- The motor shaft of a small hollow joint drive, for a robot's wrists and neck.
- Datum: rear face of the front bearing, z = 0; +z toward the gear.
- Bearings 10 x 15 x 4 at z = 0 to 4 and -8.9 to -4.9. Their inner rings are 12 mm outside, their outer rings 12.1 mm inside.
- Oil seal lip for a 10 mm shaft at z = 4.8 to 7.8.
- Gear input: bore 10.05 with a flat 4.72 mm from the axis, z = 8.1 to 11.8; another seal begins there.
- Magnet ring: bore 12 mm, z = -4.4 to -1.2, bonded.
- Encoder ring: bore 10.05, from z = -8.9 back, bonded.
- A 7 mm cable tube passes through and turns at another speed.
- Torque 0.23 N m, speed 5,000 rpm.
- 160 a year.

Torque hardly matters here: 0.23 N m in a tube of 10 by 7.5 mm is under 2 MPa. The seal decides the material. Its lip rubs at 2.6 m/s and wants a track of at least 45 HRC, so I use 42CrMo4 and grind the front journal. As supplied this steel has only about 30 HRC, so the bar is hardened and tempered to 45 to 50 HRC before it is turned.

- The 7.5 mm bore leaves 0.25 mm all round the cable tube.
- Front bearing, seal and gear share one diameter of 10.01 mm, ground in a single plunge. The bearings are a light press fit.
- The shoulders at both bearings are 11.96 mm, so they touch only the inner rings. The same size carries the magnet ring, with 0.04 mm for the bond.
- A 14 mm collar stops the magnets at z = -1.2. It is set back 0.4 mm from the front bearing and so clears the outer ring.
- A flat 4.7 mm from the axis drives the gear. It starts 0.2 mm past the seal. The seal is already in the gearbox when the shaft goes in, so its lip has to climb the 0.3 mm step at the flat's end. A sharp edge there can cut the lip, so it is rounded to 0.2 mm, which is all that the gap to the seal allows, and polished after the journal is ground.
- Both bearing seats and the magnet seat are turned in one chucking. The front journal is ground after that, so it is set up to run true to the rear seat within 0.01 mm.

The model, in CadQuery:

```python
"""Wrist shaft. z = 0 is the drive's mounting face; the brief's datum, the rear face of the front bearing, lies at z = -23.8."""

import cadquery as cq

BOND = 0.04  # seats bonded with retaining compound
TIGHT = 0.01  # bearing seats
LEAD = 0.5  # lead-in chamfers
ROUND = 0.2  # from the seal to the flat, and the radius on the flat's end, which the seal's lip climbs; polished after grinding


class Drive:
    """A hollow-shaft joint drive. z = 0 is its mounting face, the output looks to +z, the cable notch to +x."""

    def __init__(self, length, roller, lip, gear, hub, ball, tube, room, back):
        self.length = length
        self.roller = roller  # crossed roller bearing: bore, outside, width
        self.lip = lip  # wall in front of that bearing
        self.gear = gear  # reducer's length
        self.hub = hub  # thickness of the reducer's output disc
        self.ball = ball  # rotor bearings: bore, outside, width
        self.tube = tube  # wire tube, outside
        self.room = room  # depth behind the board
        self.back = back  # the cover's end wall

    front = property(lambda s: -s.lip - s.roller[2])  # rear face of the crossed rollers
    nose = property(lambda s: s.front - s.hub - 0.5)  # front face of the reducer's input
    input_seal = property(lambda s: (s.ball[0], *ROTOR_SEALS[s.ball[0]][0]))
    tube_seal = property(lambda s: (s.tube, *ROTOR_SEALS[s.ball[0]][1]))
    rear = property(lambda s: s.front - s.gear)
    plug = property(lambda s: s.back + s.room - s.length)  # cover meets carrier; rear face of the board
    deck = property(lambda s: s.plug + BOARD)  # its front face
    web = property(lambda s: s.deck + ENCODER_ROOM)  # carrier meets housing
    flat = property(lambda s: 0.47 * s.ball[0])  # on the shaft's nose, from the axis


BOARD = 1.6
ENCODER_ROOM = 5
SHOULDER_RING = 0.8
GEAR_WALL = 1.8
ROTOR_SEALS = {10: ((14, 3), (11, 2))}  # by shaft: outside and width of the lip seals on it and on the wire tube
WAVE = (0.25, 4, 1.5, 3)  # crest-to-crest spring behind the rear rotor bearing: strip, turns, fitted height, free height; 21 N, and 14 to 25 over all tolerances
WRIST = Drive(length=48, roller=(20, 31, 5), lip=1.5, gear=14.3, hub=3, ball=(10, 15, 4), tube=7, room=5.2, back=1.2)


def rotor_bearings(k):
    """Levels of the rear faces of the front and the rear rotor bearing."""
    return k.rear + GEAR_WALL - SHOULDER_RING - k.ball[2], k.web + SHOULDER_RING + WAVE[2]


def rotor_stop(k):
    """The magnet rotor is bonded against the shaft's collar at this level."""
    return rotor_bearings(k)[0] - 1.2


k = WRIST
stock = 0

(front, rear), d, bore = rotor_bearings(k), k.ball[0] + TIGHT, k.tube + 0.5
nose, tail, land = k.nose - k.tube_seal[2] - 0.3, k.web - 0.6, k.ball[0] + 2 - BOND
start, rim = k.rear + GEAR_WALL + k.input_seal[2] + ROUND, d + stock + 0.01  # the 0.01 keeps the round's face from touching the journal's at a tangent

flat_end = (
    cq.Workplane("XZ")
    .moveTo(bore / 2, start - 1)
    .lineTo(rim / 2, start - 1)
    .lineTo(rim / 2, start - ROUND)
    .tangentArcPoint((rim / 2 - ROUND, start), relative=False)
    .lineTo(bore / 2, start)
    .close()
    .revolve(360, (0, 0, 0), (0, 1, 0))
)
flat = (
    cq.Workplane("XY", origin=(k.flat, 0, start - 0.5))
    .box(d - k.flat, 2 * d, nose - start + 0.5, centered=(False, True, False))
    .cut(flat_end)
)

# (diameter, z)
profile = [
    (bore, nose), (d - 2 * LEAD, nose), (d + stock, nose - LEAD - stock / 2), (d + stock, front),
    (land, front), (land, front - 0.4), (k.ball[0] + 4, front - 0.4), (k.ball[0] + 4, rotor_stop(k)),
    (land, rotor_stop(k)), (land, rear + k.ball[2]), (d, rear + k.ball[2]),
    (d, tail + 0.3), (d - 0.6, tail), (bore, tail),
]
shaft = (
    cq.Workplane("XZ")
    .polyline([(diameter / 2, z) for diameter, z in profile])
    .close()
    .revolve(360, (0, 0, 0), (0, 1, 0))
    .cut(flat)
)

result = shaft
```
